Twenty of these a year, two to a gripper: each pulls one finger of a picking hand shut and pushes it open again. It joins a crank pin, 12 mm from the crank's axis, to a pin on the finger's slide, whose path passes through that axis. Both pins are plain steel, 3 mm thick; each stands 3.5 mm out of its face, the last 0.3 mm of it chamfered. The crank turns from 130° (shut) to 55° (open), measured from the finger's side, and the finger must travel about 14 mm; its pin should stand 15.5 mm from the axis when shut.

The gap between the crank's face and the slide is 4.4 mm. The two links pass side by side, with their centrelines 11.4 mm apart when shut and about 9 mm at the hardest squeeze. The pull is about 65 N, repeated at every pick. Damp air, and nobody will oil it.

Geometry sets the length. With 25 mm between the eyes, the finger pin stands at 15.5 mm when shut and 29.9 mm when open, a travel of 14.3 mm.

Nobody oils it, so the link is its own bearing: phosphor bronze runs on steel pins and does not rust. That saves two bushes in a piece this small. The outline is cut by laser from 3.04 mm sheet, which leaves 1.4 mm of the gap as play. A laser's edge is too rough to run on, so the eyes are drilled and reamed to 3.03 mm. A 0.5 mm chamfer on both sides leads the pins in.

In the middle of the gap, about 2 mm of each eye bears, and the pressure is 65 / (3 × 2.04) = 11 MPa. When the link lies against one face, the pin from the other face fills only 3.2 - 1.36 - 0.5 = 1.34 mm of its eye. The pressure there is 65 / (3 × 1.34) = 16 MPa, still low for bronze. The link is 7.6 mm wide. That leaves 2.3 mm of wall round the eyes, and about 1.5 mm between the two links at the hardest squeeze.

CAD program (build123d, mm):

```python
"""Link."""

from build123d import *

Z = Vector(0, 0, 1)
STANDING = (Align.CENTER, Align.CENTER, Align.MIN)
LINK_LENGTH = 25
PIN_RUN = 3.03
LINK_WIDE = 7.6
LINK_SHEET = 3.04
EYE_CHAMFER = 0.5


def holes(spots, along, d, depth):
    """Round holes from these points into the piece that is being built."""
    with Locations(*[Location(Plane(spot, z_dir=along)) for spot in spots]):
        Cylinder(d / 2, depth, align=STANDING, mode=Mode.SUBTRACT)


with BuildPart() as part:
    with BuildSketch():
        with Locations((LINK_LENGTH / 2, 0)):
            SlotCenterToCenter(LINK_LENGTH, LINK_WIDE)
    extrude(amount=LINK_SHEET)
    holes([(0, 0, 0), (LINK_LENGTH, 0, 0)], Z, PIN_RUN, LINK_SHEET)
    chamfer(part.edges().filter_by(GeomType.CIRCLE).group_by(SortBy.RADIUS)[0], EYE_CHAMFER)

result = part.part
```
